Solder wire of 0.6 to 1.8 mm is driven between two wheels on our soldering robot. This is the motor's wheel; it pushes the wire and keeps it in line under the sharp edge of the opposite one.

Let z = 0 be the wire's plane, positive towards the motor. The motor's shaft is 5 mm, with a flat 0.5 mm deep, and ends at z −11. The opposite wheel is 15 mm in diameter, with its axis 14.8 to 15.6 mm away. A gear with a 9 mm bore, 3 mm wide, must be pressed on from the motor's side and start at z 1.2; its bore has a 0.4 mm chamfer at the end that goes on first; the pocket's floor is at z 9. The pocket's lid is at z −16. A key can reach the wheel from the side at z −4.

The motor gives up to 0.45 N·m, and the wire runs at up to 50 mm/s. Flux dust is about. 120 a year.

The wheel must grip soft wire for years while a hard edge works opposite, so it is turned from 420 stainless, hardened, and its hub ground afterwards.

The rim is 14.6 mm across; the wire bears lower, at 14.0 to 14.3 mm, so 50 mm/s needs 67 to 68 rpm. Its V groove is 1.4 mm wide and 0.4 mm deep. Even 1.8 mm wire touches both flanks, 0.45 mm off centre, inside the groove's 0.7 mm half-width, so every size centres itself.

The hub is ground to 9.03 mm, a 0.03 mm press for the gear, with a 0.4 mm lead-in. A 0.5 mm radius at its root eases the corner for hardening; the chamfer in the gear's bore goes over it, and the gear seats within 0.02 mm of the shoulder.

In front, a 13 mm barrel runs to z −11.45 and covers the shaft. Its 4 mm wall takes an M3 set screw at z −4, where the key comes in, bearing on the shaft's flat.

The part in CadQuery (millimetres):

```python
"""Feed wheel."""

import cadquery as cq

LEAD_IN = 0.4
FEEDER_FLOOR = 9
THUMB_Y = -4
WHEEL_ARM_Y = (4.5, FEEDER_FLOOR)
GEAR_Y = (1.2, 4.2)
WHEEL_D = 13
WHEEL_BORE = 5
WHEEL_HUB = 9
WHEEL_PRESS = 0.03
WHEEL_ROOT = 0.5
WHEEL_PIN_L = 16
WHEEL_Y = (WHEEL_ARM_Y[0] - WHEEL_PIN_L + 0.05, WHEEL_ARM_Y[0] - 0.05)
RIM_D = 14.6
GROOVE_D = 13.8
GROOVE_HALF = 0.7


def wheel(half):
    """z = 0 is the wire's plane; the hub, which takes the gear, points to the back."""
    (front, end), hub = WHEEL_Y, WHEEL_HUB + WHEEL_PRESS
    return (
        cq.Workplane("XZ")
        .moveTo(WHEEL_BORE / 2, front)
        .lineTo(WHEEL_D / 2, front)
        .lineTo(WHEEL_D / 2, -half)
        .lineTo(RIM_D / 2, -half)
        .lineTo(RIM_D / 2, -GROOVE_HALF)
        .lineTo(GROOVE_D / 2, 0)  # the groove centres the wire under the edge
        .lineTo(RIM_D / 2, GROOVE_HALF)
        .lineTo(RIM_D / 2, half)
        .lineTo(hub / 2 + WHEEL_ROOT, half)
        .tangentArcPoint((hub / 2, half + WHEEL_ROOT), relative=False)
        .lineTo(hub / 2, end - LEAD_IN)
        .lineTo(hub / 2 - LEAD_IN, end)
        .lineTo(WHEEL_BORE / 2, end)
        .close()
        .revolve(360, (0, 0), (0, 1))
    )


# its key goes in through the thumb screw's hole
thumb_hole = cq.Workplane("YZ").center(0, THUMB_Y).circle(3 / 2).extrude(WHEEL_D / 2)

result = wheel(GEAR_Y[0]).cut(thumb_hole)
```
